A motor's power socket has a row of flat contacts. Above, a cable plug goes on; below, the stator's own terminals slide in as the housing closes. One contact must do both jobs with no wire between. Five go into each motor, two of them spare: 300,000 a year.

Heights are from the socket's seat, lengths along the motor from the row's line:
- The plug takes a blade 1.5 wide and 0.6 thick, with its tip at +2.0.
- The socket's floor, moulded round the contact, lies from -3.8 to -2.3.
- The terminal is a flat tab, 0.6 thick and 1.1 wide, centred at -5.8. It arrives from the front and its tip stops on the row's line.
- The socket drops through an opening 6.1 long; there is free room down to -9.
- 2.4 A rated, 9.3 A peak.

The terminal arrives at right angles to the plug, so the blade ends below in a fork that lies on its side and opens toward the front. Blade and fork are one flat outline, blanked from 0.6 mm phosphor bronze and silvered.

The fork's slot narrows to 0.52 at the nip, so a 0.6 tab spreads each tine by 0.04. A tine is 3.3 long and tapers from 0.75 at its root. It then presses with about 5.7 N, at 335 MPa. The nip lies 1.95 ahead of the row's line, which is how far the tab passes it. The mouth flares to 1.1 to catch a tab that sits a little high or low.

Between blade and fork is a plate 4.7 long and 1 high. Of that, 0.7 is buried in the socket's floor, which takes the pull of the plug on the plate's shoulders. The plate has no such hold against the push: it leaves the floor's underside at its full length, with no resin beneath it, so only the moulding's grip would keep a straight blade from being pushed down. The blade is therefore necked from 1.5 to 0.9 wide between -3.1 and -2.6, and the floor also locks in under two shoulders of 0.3. A push of 10 N on their 0.36 mm2 is 28 MPa, which glass-filled PBT bears. The neck's 0.54 mm2 carries the rated 2.4 A at 4.4 A/mm2, and the peak at 17. The plate and fork are equally long, and drop through the opening with 0.7 to spare at each end.

The part in CadQuery (millimetres):

```python
"""Power blade."""

import cadquery as cq

BLADE_T = 0.6
POWER_BELOW = 3.8
POWER_BLADE_W = 1.5
POWER_TIP = 2
FORK_L, FORK_SPINE, FORK_BELOW, FORK_PLATE, FORK_NIP = 4.7, 1, 5.8, (0.7, 0.3), 0.04  # plate: in the cup's floor, and under it
POWER_NECK = (0.9, 0.5)  # (wide, high): just above the plate, where the cup's floor locks in against the plug's push
TINE_ROOT, TINE_TIP, TINE_LEAD = (0.45, 1.2), (0.55, 0.85), 0.4  # inner and outer edge from the slot's middle


def both_sides(right):
    """A symmetric outline from the corners of its right side."""
    return right + [(-x, y) for x, y in right[::-1]]


def pointed(width, tip):
    """The right side of a flat contact's tip."""
    point = min(width / 4, 0.4)
    return [(width / 2, tip - 1.5 * point), (width / 2 - point, tip)]


def fork_outline():
    """A power blade along y: its tip, the neck and plate that the cup's floor holds, and a fork of two tapered tines that opens toward -x."""
    back, root, nip = FORK_L / 2, FORK_L / 2 - FORK_SPINE, BLADE_T / 2 - FORK_NIP
    above, below = FORK_PLATE[0] - POWER_BELOW, -FORK_PLATE[1] - POWER_BELOW
    tine = [(root, TINE_ROOT[1]), (-back, TINE_TIP[1]), (-back, TINE_TIP[0]), (TINE_LEAD - back, nip), (root, TINE_ROOT[0])]
    fork = tine + [(x, -y) for x, y in tine[::-1]] + [(back, -TINE_ROOT[1])]
    neck, shoulder = POWER_NECK[0] / 2, above + POWER_NECK[1]
    blade = both_sides([(back, above), (neck, above), (neck, shoulder), (POWER_BLADE_W / 2, shoulder), *pointed(POWER_BLADE_W, POWER_TIP)])
    return blade + [(-back, below), (root, below)] + [(x, y - FORK_BELOW) for x, y in fork]


POWER_BLADE_OUTLINE = fork_outline()


def stamped(outline, thickness):
    return cq.Workplane("XY").polyline(outline).close().extrude(thickness / 2, both=True)


def make_power_blade():
    return stamped(POWER_BLADE_OUTLINE, BLADE_T)


result = make_power_blade()
```
